- Hangs a spray nozzle's rod under a drone's motor pod, and lets the rod give way when it strikes crops or the ground.
- Datum: the pod's underside on the rod's axis, downward positive. It is no closed face: the tips of cooling fins, 1.5 mm thick and 7 mm apart, and of two 7 mm screw bosses lie level there.
- Two M3 threads in the pod at 15 mm to either side. The screws clamp through metal spacers, 5 mm across and 4.2 mm long under a brim.
- The rod is a 16 mm tube whose upper end lies at 18 mm. An M3 bolt crosses it at 28 mm, square to the line of the two screws. It passes a hole in one side of the rod, and in the other a 6.4 mm slot that runs from the rod's upper end down past the feed pipe.
- A feed pipe leaves the rod's side about 57 mm down, so nothing may cover it there.
- The rod with its nozzle weighs under 0.1 kg and shakes with the rotor.
- Crop chemicals and sun. Needed: 12,000 a year.

The rod must hang straight but bend away when it hits something, so the mount itself is the spring. It is compression-moulded in silicone, which stays soft in cold and sun.

A 5 mm flange lies against the pod. The spacers are 4.2 mm long, so the screws tighten on metal and squeeze the rubber by 0.8 mm and no more. Below the flange, 13 mm of hollow neck stand free above the rod's end, and that is where it bends.

The sleeve runs down to 50 mm and stays clear of the feed pipe. Its bore is 15.5 mm and grips the 16 mm rod by stretch. A 3.4 mm cross hole takes the bolt, so the rod can't shake out. The outside tapers by one degree to 20.5 mm, to leave the mould.

The model, in FreeCAD:

```python
"""Rod root. z = 0 is the pod's underside and Z points up, so depths are negative; the screws lie along Y and the bolt along X."""

import math
import FreeCAD as App
import Part
from FreeCAD import Vector

DRAFT = 1
LEAD_IN = 0.6
STRETCH = 0.5  # press fits in rubber and foam
CLEAR = {3: 3.4, 4: 4.5, 5: 5.5}  # clearance holes, ISO 273 medium
ROD_D = 16
ROD_TOP = -18
ROD_ROOT_L = 50
ROD_SCREW_Y = 15
ROD_FLANGE_T = 5
ROD_SPACER = (5, 4.2, 0.8)  # diameter, length and brim: the screws clamp through it
ROD_ROOT_D = 20.5
ROD_PIN_Z = -28


def tan(degrees):
    return math.tan(math.radians(degrees))


def boss(d, root, top, draft=DRAFT):
    """A round boss along Z that has its diameter at the top and widens toward the root."""
    height = abs(top - root)
    return Part.makeCone(d / 2 + height * tan(draft), d / 2, height, Vector(0, 0, root), Vector(0, 0, top - root))


def socket_bore(d, floor, mouth):
    """A blind bore with a lead-in at its mouth."""
    lead = math.copysign(LEAD_IN, mouth - floor)
    axis = Vector(0, 0, lead)
    bore = Part.makeCylinder(d / 2, abs(mouth - floor) - LEAD_IN, Vector(0, 0, floor), axis)
    cone = Part.makeCone(d / 2, d / 2 + LEAD_IN, LEAD_IN, Vector(0, 0, mouth - lead), axis)
    return bore.fuse(cone)


def flange(width, r, thickness):
    """A slot along Y joined with a round middle, from z = 0 down."""
    w = width / 2
    y = math.sqrt(r**2 - w**2)  # where the slot's sides meet the circle
    end = ROD_SCREW_Y
    edges = [
        Part.LineSegment(Vector(w, y, 0), Vector(w, end, 0)),
        Part.Arc(Vector(w, end, 0), Vector(0, end + w, 0), Vector(-w, end, 0)),
        Part.LineSegment(Vector(-w, end, 0), Vector(-w, y, 0)),
        Part.Arc(Vector(-w, y, 0), Vector(-r, 0, 0), Vector(-w, -y, 0)),
        Part.LineSegment(Vector(-w, -y, 0), Vector(-w, -end, 0)),
        Part.Arc(Vector(-w, -end, 0), Vector(0, -end - w, 0), Vector(w, -end, 0)),
        Part.LineSegment(Vector(w, -end, 0), Vector(w, -y, 0)),
        Part.Arc(Vector(w, -y, 0), Vector(r, 0, 0), Vector(w, y, 0)),
    ]
    outline = Part.Wire([e.toShape() for e in edges])
    return Part.Face(outline).extrude(Vector(0, 0, -thickness))


root = flange(11, 12, ROD_FLANGE_T)
root = root.fuse(boss(ROD_ROOT_D, 0, -ROD_ROOT_L)).removeSplitter()
root = root.cut(Part.makeCylinder(CLEAR[3] / 2, 2 * ROD_D, Vector(-ROD_D, 0, ROD_PIN_Z), Vector(1, 0, 0)))
root = root.cut(socket_bore(ROD_D - STRETCH, ROD_TOP, -ROD_ROOT_L))
root = root.cut(boss(12, 0, ROD_TOP))
for y in (-ROD_SCREW_Y, ROD_SCREW_Y):
    root = root.cut(Part.makeCylinder(ROD_SPACER[0] / 2, ROD_FLANGE_T + 2, Vector(0, y, -ROD_FLANGE_T - 1)))

result = root.removeSplitter()
Part.show(result)
```
